Two of these join a robot's front wheel to the crown above it, one on each side; 200 a year. Datum: the upright swivel axis, x ahead, and height above ground, in mm.

1. Wheel axle at x -64, height 120, held by one M8 screw through each cheek.
2. The crown is 86.5 wide, its top plate at height 247 to 252, flat from x -42 to 37, then folded down to height 217 at x 48. The cheeks stand against its sides.
3. The wheel is 240 across and 56 wide.
4. Loads on the pair: 390 N fore and aft at the axle, 300 N upright, and 150 N sideways at the ground.
5. Wet grass, paint and daily hosing; scratches must not rust.

Sideways load decides the thickness. Each cheek takes 75 N at the axle, 127 mm below the crown. On a root 79 mm wide and 4.76 mm thick that gives 32 MPa, so 4.76 mm of 304 is ample, and it needs no paint that stones would chip.

A flat plate is enough: the crown sets the spacing, and the same cheek fits either side. The outline is laser cut. It is broad at the top, where the weld is, and rakes back to a round eye of 26 mm radius about the axle's 9 mm hole. The upper edge stops 2 mm below the crown's top face, which leaves a corner for a 2 mm weld. That weld alone is too weak: the sideways load's 9.5 N m would bend its 1.4 mm throat at about 370 MPa, and 304 yields at about 205 MPa. A second weld of at least 2 mm must run inside, under the crown's plate, along the same 79 mm. The two lie 4 mm apart and then carry about 21 MPa.

With the cheeks against the crown, the tyre has 15 mm free on each side, so clods fall out. After cutting, the cheeks are tumbled to take off sharp edges. Pickling waits until they are welded to the crown, because the weld's heat tint would rust.

The part in CadQuery (millimetres):

```python
"""Fork cheek, lying flat: x runs ahead from the swivel axis, y is the height above ground, z = 0 is the middle of the plate."""

import math
import cadquery as cq

PLATE = 4.76
CLEAR = {3: 3.4, 4: 4.5, 5: 5.5, 6: 6.6, 8: 9, 10: 11, 12: 13.5}
TRAIL = 64
FRONT_R = 120
FORK_TOP = 252
FORK_BACK = -42
FORK_FRONT = 37
FORK_WEB = 217
FORK_EYE_R = 26


def turned_by(angle, length=1):
    return length * math.cos(math.radians(angle)), length * math.sin(math.radians(angle))


lower, upper, top = turned_by(-33, FORK_EYE_R), turned_by(157, FORK_EYE_R), FORK_TOP - 2
bottom = turned_by(242, FORK_EYE_R)
cheek = (
    cq.Workplane("XY")
    .moveTo(FORK_BACK, top)
    .lineTo(FORK_BACK, top - 10)
    .lineTo(upper[0] - TRAIL, FRONT_R + upper[1])
    .threePointArc(
        (bottom[0] - TRAIL, FRONT_R + bottom[1]),
        (lower[0] - TRAIL, FRONT_R + lower[1]),
    )
    .lineTo(FORK_FRONT, FORK_WEB + 7)
    .lineTo(FORK_FRONT, top)
    .close()
    .moveTo(-TRAIL, FRONT_R)
    .circle(CLEAR[8] / 2)
    .extrude(PLATE / 2, both=True)
    .edges("|Z")
    .edges(">Y")
    .fillet(2)
)

result = cheek
```
